Beneath a drone, this plate hangs from four rail clamps and carries a camera mount on four rubber dampers; 10,000 are made a year. From its centre, M2.5 clamp screws stand at (±19.8, ±11), and dampers at (±24, ±24) button into 6 mm holes in sheet 1.5 mm thick, with heads 7.6 mm across. The camera's thin lead comes up near the centre and must be tied down at (0, -22); safety ties pass round the plate's edges at y = ±33, and the load is up to 450 g at 3 g, about 13 N.

Everything here is a hole pattern in one plane, so a flat stamping does it: aluminium 5052-H32, pierced and blanked in one stroke. The dampers fix the thickness at 1.5 mm.

The plate is 63 mm square. That leaves 4.5 mm of metal outside the damper holes and keeps the edge at 31.5 mm, inside the safety ties. Corners are rounded to 7 mm.

A 24 mm window in the middle passes the camera lead and saves mass where no load runs. It stays 9 mm away from the screw holes, which are 2.7 mm for M2.5.

Two 3.5 mm holes at (±3.5, -22) leave a bridge 3.5 mm wide between them. A cable tie loops round it and holds the lead, with no separate clip. Clamps and dampers sit close together, so the 13 N has only a short way to go through the sheet.

The model, in OpenSCAD:

```openscad
// Damper plate.

$fn = 96;

FRAME_HOLE_D = 2.7;
RAIL_X = 30;
SHEET_T = 1.5;
CLAMP_Y = 11;
CLAMP_EAR = 10.2;
DAMPER_AT = 24;
DAMPER_HOLE = 6;
DAMPER_PLATE = 63;
PLATE_WINDOW = 24;
// for the camera lead
TIE_BRIDGE_Y = -22;
TIE_HOLE_D = 3.5;

DAMPERS = [for (i = [1, -1], j = [1, -1]) [i * DAMPER_AT, j * DAMPER_AT]];
CLAMP_SCREWS = [for (i = [1, -1], j = [1, -1]) [i * (RAIL_X - CLAMP_EAR), j * CLAMP_Y]];

module rounded(width, length, radius) {
    offset(r = radius)
        square([width - 2 * radius, length - 2 * radius], center = true);
}

module discs(d, places = [[0, 0]]) {
    for (at = places)
        translate(at)
            circle(d = d);
}

linear_extrude(SHEET_T)
    difference() {
        rounded(DAMPER_PLATE, DAMPER_PLATE, 7);
        discs(PLATE_WINDOW);
        discs(DAMPER_HOLE, DAMPERS);
        discs(FRAME_HOLE_D, CLAMP_SCREWS);
        discs(TIE_HOLE_D, [for (side = [-1, 1]) [side * TIE_HOLE_D, TIE_BRIDGE_Y]]);
    }
```
